Each wheel of a pallet shuttle is held on its axle by four screws, put in from outside and undone whenever a tyre is worn. This piece lies under their heads. Datum: the wheel's axis and outer face.
- Screws: M5 on a 49 mm circle, 90° apart, with button heads 9.5 mm across and 2.75 high.
- Seat in the wheel: a flat ring from Ø39 to Ø60, 4 mm below the face.
- Nothing may stand more than 2 mm outside the wheel's face.
- It must not get lost during a wheel change in a cold aisle, with gloves on.
- Wet, frosty rails; 2,400 a year.

Four loose washers would be dropped in the aisle, so one ring serves all four heads. It is laser-cut from 3 mm S235, tumbled and painted.

The ring is 59.6 mm outside and 39.4 inside, which leaves 0.2 mm all round in its seat for paint. With 5.5 mm holes, at least 2 mm of metal remains on each side of a screw. At 3 mm thick, its top lies 1 mm below the wheel's face and the heads stand 1.75 mm proud, inside the 2 mm allowed.

CAD program (build123d, mm):

```python
"""Wheel ring. Spreads the load of the four wheel screws.

Its underside lies at z = 0, on the seat 4 mm below the wheel's face; Z points outward along the wheel's axis.
"""

from math import cos, radians, sin
from build123d import *

RING_OUT = 60
RING_IN = 39
WHEEL_PCD = 49
RING_T = 3
CLEAR = {3: 3.4, 4: 4.5, 5: 5.5, 6: 6.6, 8: 9, 10: 11}


def polar(radius, angle, about=(0, 0)):
    return about[0] + radius * cos(radians(angle)), about[1] + radius * sin(radians(angle))


def bolt_circle(pcd, about=(0, 0)):
    return [polar(pcd / 2, 45 + 90 * k, about) for k in range(4)]


BASE = (Align.CENTER, Align.CENTER, Align.MIN)

with BuildPart() as ring:
    Cylinder(RING_OUT / 2 - 0.2, RING_T, align=BASE)
    Hole(RING_IN / 2 + 0.2)
    with Locations(*bolt_circle(WHEEL_PCD)):
        Hole(CLEAR[5] / 2)

result = ring.part
```
